Two adjustable mirrors turn an ultraviolet beam on an optical bench. A removable hood has to keep stray light in and dust out.

Datum: lower mirror's centre, at bench level.
- Mirrors at 0/0 and 0/265; their mounts reach 37 mm from those centres and, with their screws, 46 high.
- The beam comes in from +x at y 265, through a neighbour's 12 mm port, and leaves toward +x at y 0, through a 14 mm one, both 25 above the bench.
- A crystal box's window and the next hood begin at x 53.
- The bench ends at x −90, y −60 and y 335.
- Two 60 mm posts with M4 threads at −32/70 and 30/195.
- A soft seal on the bench, 2 thick, should be pressed to 1.5.
- Comes off for mirror adjustment; 60 a year.

A cover that must come off easily can be one folded sheet. It is laser-cut from 1.5 mm aluminium 5052, which takes the 1.5 mm inside bend, and black anodised so that stray light is absorbed.

The tray is 107.5 x 365 and 60 high. Its top rests on the posts with the rim 1.5 above the bench, so the posts set the squeeze of the seal and the screws cannot crush it. The wall toward the crystal box stands at x 52.5, half a millimetre short of the window. On the other sides the mounts have about 10 mm or more.

Both beam ports are 14 mm, no smaller than their neighbours', and sit 23.5 above the rim, which is 25 above the bench. The short walls run past the ends of the long ones with 0.3 mm gaps, so the corners need no weld. Narrow slits remain there, straight through the wall. Above them, where the bends meet, each corner has a hole about 2 mm wide and 3 high. Bare, slits and holes let light out and dust in, so a strip of aluminium tape, 25 mm wide, covers each corner from outside, from 10 mm in on the top, where the holes are open too, down to the rim. A test must then show whether any stray light still gets out.

The half-millimetre gap outside each port is open all round too, so a ring of soft black silicone foam, 1 mm thick, 15 bore and 20 outside, is glued round each port and closes it, pressed to half its thickness. The hood is then set down about 1 mm toward −x, so that its rim stays on the seal, and pushed up to its neighbours before the two screws go in.

The model, in build123d:

```python
"""Mirror hood. The lower mirror's centre lies at x = -680, y = 0; z = 0 is the hood's rim, 1.5 above the bench."""

import math
from build123d import *

UP = (0, 0, 1)
LEFT = (-1, 0, 0)
RIGHT = (1, 0, 0)
CUT, KEEP = Mode.SUBTRACT, Mode.INTERSECT
CLEAR = {3: 3.4, 4: 4.5, 5: 5.5, 6: 6.6, 8: 9, 10: 11}  # ISO 273


def level(spots, z):
    return [(x, y, z) for x, y in spots]


BEAM = 25
SOURCE_LINE = 265
MIRROR_HOOD, MIRROR_HOOD_POSTS = (-735, -627.5, -50, 315), [(-712, 70), (-650, 195)]
COVER_T = 1.5
COVER_H = 60
COVER_POST_H = 60
COVER_PORT = 14


def outline(points, inset=0):
    """A face through corners (x, y) or (x, y, radius), counter-clockwise; with radii all round it can be drawn in by inset."""
    turns = []
    for k, p in enumerate(points):
        a, b, c = (Vector(*q[:2]) for q in (points[k - 1], p, points[(k + 1) % len(points)]))
        if len(p) == 2:
            turns.append((b, b, b))
            continue
        u, v = (b - a).normalized(), (c - b).normalized()
        side = math.copysign(1, u.cross(v).Z)
        m, n = Vector(-u.Y, u.X) * side, Vector(-v.Y, v.X) * side
        centre, r = b + (m + n) * (p[2] / (1 + m.dot(n))), p[2] - side * inset
        turns.append((centre - m * r, centre - (m + n).normalized() * r, centre - n * r))
    edges = []
    for before, turn in zip(turns[-1:] + turns, turns):
        if (turn[0] - before[2]).length > 1e-5:
            edges.append(Edge.make_line(before[2], turn[0]))
        if (turn[0] - turn[2]).length > 1e-5:
            edges.append(Edge.make_three_point_arc(*turn))
    return Face(Wire(edges))


def rectangle(x0, x1, y0, y1, r=0):
    return outline([(x, y, r) if r else (x, y) for x, y in ((x0, y0), (x1, y0), (x1, y1), (x0, y1))])


def slab(face, low, high, mode=Mode.ADD, plane=Plane.XY, taper=0):
    extrude(plane.offset(low) * face, high - low, dir=plane.z_dir, taper=taper, mode=mode)


def block(x0, x1, y0, y1, z0, z1, mode=Mode.ADD, r=0):
    slab(rectangle(x0, x1, y0, y1, r), z0, z1, mode)


def rods(d, spots, way, length, mode=Mode.ADD):
    add([Solid.make_cylinder(d / 2, length, Plane(p, z_dir=way)) for p in spots], mode=mode)


def holes(d, spots, way, depth):
    rods(d, spots, way, depth, CUT)


def through(d, spots, t):
    holes(d, level(spots, 0), UP, t)


SIDE = Plane.XZ  # sketches x and z, extrudes toward -y


def hood(x0, x1, y0, y1, posts, high=COVER_H, open_to=(0, 0, 0)):
    """A tray folded from one sheet, with its rim on z = 0; the front and rear sides lap the corners. It has no wall at the end open_to."""
    t, bend = COVER_T, 2 * COVER_T
    first, last = x0 - 2 * bend * (open_to == LEFT), x1 + 2 * bend * (open_to == RIGHT)

    def section(a, b):
        return outline([(a, 0), (a + t, 0), (a + t, high - t, t), (b - t, high - t, t), (b - t, 0), (b, 0), (b, high, bend), (a, high, bend)])

    slab(section(y0, y1), first + bend, last - bend, plane=Plane.YZ)
    slab(section(first, last), bend - y1, -y0 - bend, plane=SIDE)
    for y in (y0, y1 - t):
        block(first, last, y, y + t, 0, high - bend - t)
    for x in (first, last - t):
        block(x, x + t, y0 + t + 0.3, y1 - t - 0.3, 0, high - bend - t)
    block(x0, x1, y0, y1, 0, high, KEEP)
    through(CLEAR[4], posts, high)


COVER_LOW = COVER_POST_H + COVER_T - COVER_H  # what is left of the gasket

with BuildPart() as part:
    # Not drawn: the tape that closes the corners from outside, and the foam ring round each port that closes the gap to its neighbour
    hood(*MIRROR_HOOD, MIRROR_HOOD_POSTS)
    holes(COVER_PORT, [(MIRROR_HOOD[1], y, BEAM - COVER_LOW) for y in (0, SOURCE_LINE)], LEFT, COVER_T)

result = part.part
```
